A closed 12 kV switch is held against its opening spring by a small latch shaft, which must release the main lever when turned 20°. The shaft runs in 10 mm holes in two plates, 5 mm thick and 44 mm apart, and carries a 12 mm thick trip lever with a 10 mm bore beside the front plate; the main lever lies 16 to 28 mm behind that plate's inner face. The main lever's rim has a radius of 89.5 mm and passes the latch shaft's axis at 0.5 mm, and when closed its catch face stands 8 mm to one side of the line between the two axes. The spring's 59 N·m presses there with 59 / 0.0895 = 660 N; 600 a year, for damp rooms.

The latch must hold 660 N yet let go with little effort. A 16 mm round body, cut away to its axis, does both. Turned one way, its remaining half stands in front of the catch face; turned back 20°, its flat lets the rim pass. The catch bears on the round side, so the force points through the axis and resists tripping by friction alone.

The cut is 16 mm long, 2 mm more than the main lever on each side, with 1 mm radii in its corners against cracks. The half-round section has a modulus of 98 mm³ in its weakest direction, so 660 x 49 / 4 gives at most 83 N/mm².

The ends are 9.95 mm journals. The front one is 17.3 mm long, to carry the trip lever as well, and has a 3 mm cross hole for its pin. Lever and body together leave 0.6 mm of end play.

I turn and mill it from 16MnCr5, then case-harden and grind it, because a worn edge would change the release. Against the damp it is then blackened, which hardly alters the ground sizes, and oiled. Blackening alone does not stop rust, and a rusty journal could hold the switch closed, so the oil must be renewed at each service.

CAD program (build123d, mm):

```python
"""Half shaft, along Y. The plates' and levers' Y values are their back faces, so the front plate's inner face is y = 53."""

from build123d import *

PLATE = 5
LEVER_T = 12
PLAY = 0.05
HEIGHT = 2250
FRONT_PLATE_Y = 53
LEVER_Y = 81
REAR_PLATE_Y = 102
HALF_D = 16
HALF_JOURNAL = 10
LATCH_FILLET = 1
LATCH_Y = (LEVER_Y - LEVER_T - 2, LEVER_Y + 2)
FINGER_Y = FRONT_PLATE_Y + LEVER_T + 0.3
PLANES = {"x": (Plane.YZ, 1), "y": (Plane.XZ, -1), "z": (Plane.XY, 1)}
ORIGIN = Vector(0, 0)


def circles(d, *centres):
    with BuildSketch() as sketch:
        with Locations(*centres or [ORIGIN]):
            Circle(d / 2)
    return sketch.sketch


def panels(size, *centres, r=0):
    with BuildSketch() as sketch:
        with Locations(*centres or [ORIGIN]):
            RectangleRounded(*size, r) if r else Rectangle(*size)
    return sketch.sketch


def field(x0, x1, y0, y1, r=0):
    return panels((abs(x1 - x0), abs(y1 - y0)), ((x0 + x1) / 2, (y0 + y1) / 2), r=r)


def outline(*corners, r=0):
    corners = [Vector(corner) for corner in corners]
    if sum(a.cross(b).Z for a, b in zip(corners, corners[1:] + corners[:1])) < 0:
        corners.reverse()
    with BuildSketch() as sketch:
        Polygon(*corners, align=None)
        if r:
            fillet(sketch.vertices(), r)
    return sketch.sketch


def pad(sketch, axis, start, end, mode=Mode.ADD):
    """Extrudes a sketch between two places on an axis."""
    plane, sign = PLANES[axis]
    extrude(plane.offset(sign * min(start, end)) * sketch, amount=abs(end - start), dir=plane.z_dir * sign, mode=mode)


def cut(sketch, axis="z", start=-HEIGHT, end=HEIGHT):
    pad(sketch, axis, start, end, Mode.SUBTRACT)


def turned(*profile, axis="z", mode=Mode.ADD):
    """Revolves a profile of (diameter, place along the axis)."""
    section = outline(*((d / 2, place) for d, place in profile))
    revolve(Plane.XZ * section if axis == "z" else section, Axis.Z if axis == "z" else Axis.Y, mode=mode)


def tip(d, end, way, chamfer_size=0.5):
    """A chamfered end, from the flank to the axis."""
    return [(d, end - way * chamfer_size), (d - 2 * chamfer_size, end), (0, end)]


HALF_BODY = (FINGER_Y, REAR_PLATE_Y - PLATE - 0.3)
FINGER_PIN_Y = FINGER_Y - LEVER_T / 2

d, (start, end) = HALF_JOURNAL - PLAY, HALF_BODY
with BuildPart() as piece:
    turned(*tip(d, FRONT_PLATE_Y - PLATE, -1)[::-1], (d, start), (HALF_D, start), (HALF_D, end), (d, end), *tip(d, REAR_PLATE_Y, 1), axis="y")
    cut(field(*LATCH_Y, 0, HALF_D, r=LATCH_FILLET), "x")
    cut(circles(3, (0, FINGER_PIN_Y)))

result = piece.part
```
